A motor's signal lead has to leave its encoder cover sealed, and turn at once to lie along the cover's side.

Datum: the centre of a 7 mm hole in the cover's outer face. The wall there is 2.8 mm thick. Inside there is room for 5 mm below the outer face; outside, keep within 12 mm above it.

The lead is 6 mm across, with five wires of 0.8 mm that go down through the hole side by side. A brass hexagon, 6.6 mm across flats and 3 mm long, is crimped on the jacket near its end. A steel ring, 3 mm long, will be crimped to a 7.4 mm bore round the outside of your part, beyond the hexagon.

People lift the motor by this lead, which puts 13 N on it. Expect oil mist, coolant splash to IP65 and about 100 °C. Make it for 50,000 motors a year.

One piece of nitrile rubber can seal the hole, turn the corner and grip the jacket. It is an elbow, compression moulded in its plane of symmetry round two pins that meet at the bend.

The neck is 7.4 mm in the 7 mm hole, so it seals by squeeze. An 8.8 mm barb snaps in behind the wall, and an 11 mm foot outside gives adhesive a surface. The barb ends 4 mm below the outer face. The 4.4 mm bore down the neck passes the five wires, which are 4 mm wide together.

The sleeve has a 5.8 mm bore on the 6 mm jacket. A hexagonal pocket takes the brass piece, so pull and twist go into the rubber and not the wires. Round it the elbow is 9.2 mm across, which leaves 1 mm of wall at the hexagon's corners; beyond, it drops to 8 mm for the steel ring. The rubber stretches off the mould's hexagon. The hold at 13 N is to be tested.

CAD program (CadQuery, mm):

```python
"""Encoder outlet."""

import math

import cadquery as cq

SQUARE = 60
LEAD_IN = 0.4
MOULD_PLAY = 0.2
COVER_BORE = 54
OUTLET_D = 9.5
OUTLET_FOOT_D, OUTLET_FOOT_T = 11, 1.2
OUTLET_AXIS_H = 5.2
OUTLET_SLEEVE_D, OUTLET_REACH = 8, 12.5
OUTLET_ROOT_D, OUTLET_ROOT_L = 9.2, 7.5  # round the lead's ferrule
FERRULE_FLATS = 6.6
FERRULE_L = 3
FERRULE_X = 3.5
OUTLET_HOLE_D, OUTLET_BARB_D, OUTLET_BORE = 7, 8.8, 4.4
ENCODER_LEAD_D = 6
SQUEEZE = 0.2  # of rubber on a lead or in its hole
HEXAGON_R = 1.5  # a crimp's corners


def outlet_axis(x=0):
    return cq.Workplane("YZ", origin=(x, 0, OUTLET_AXIS_H))


def crimped_hexagon(flats):
    side = flats / math.sqrt(3)
    return (
        outlet_axis(FERRULE_X)
        .polyline([
            (0, side), (-flats / 2, side / 2), (-flats / 2, -side / 2),
            (0, -side), (flats / 2, -side / 2), (flats / 2, side / 2),
        ])
        .close()
        .extrude(FERRULE_L)
        .edges("|X")
        .fillet(HEXAGON_R)
    )


OUTLET_NECK_L = (SQUARE - COVER_BORE) / 2 - MOULD_PLAY

neck, bottom = OUTLET_HOLE_D / 2 + SQUEEZE, -OUTLET_NECK_L - OUTLET_FOOT_T

body = (
    cq.Workplane("XZ")
    .moveTo(0, bottom)
    .lineTo(OUTLET_HOLE_D / 2 - MOULD_PLAY, bottom)
    .lineTo(OUTLET_BARB_D / 2, -OUTLET_NECK_L - LEAD_IN)
    .lineTo(OUTLET_BARB_D / 2, -OUTLET_NECK_L)
    .lineTo(neck, -OUTLET_NECK_L)
    .lineTo(neck, 0)
    .lineTo(OUTLET_FOOT_D / 2, 0)
    .lineTo(OUTLET_FOOT_D / 2, OUTLET_FOOT_T / 2)
    .lineTo(OUTLET_D / 2, OUTLET_FOOT_T)
    .lineTo(OUTLET_D / 2, OUTLET_AXIS_H)
    .tangentArcPoint((0, OUTLET_AXIS_H + OUTLET_D / 2), relative=False)
    .close()
    .revolve(360, (0, 0), (0, 1))
)
sleeve = outlet_axis().circle(OUTLET_SLEEVE_D / 2).extrude(OUTLET_REACH).faces(">X").edges().fillet(LEAD_IN)
root = outlet_axis().circle(OUTLET_ROOT_D / 2).extrude(OUTLET_ROOT_L)
lead = (
    outlet_axis(OUTLET_REACH)
    .circle((ENCODER_LEAD_D - SQUEEZE) / 2)
    .extrude(-OUTLET_REACH - OUTLET_BORE / 2 - MOULD_PLAY)
)
bore = cq.Workplane("XY", origin=(0, 0, bottom)).circle(OUTLET_BORE / 2).extrude(OUTLET_AXIS_H - bottom)

outlet = body.union(sleeve).union(root).cut(crimped_hexagon(FERRULE_FLATS)).cut(lead).cut(bore)

result = outlet
```
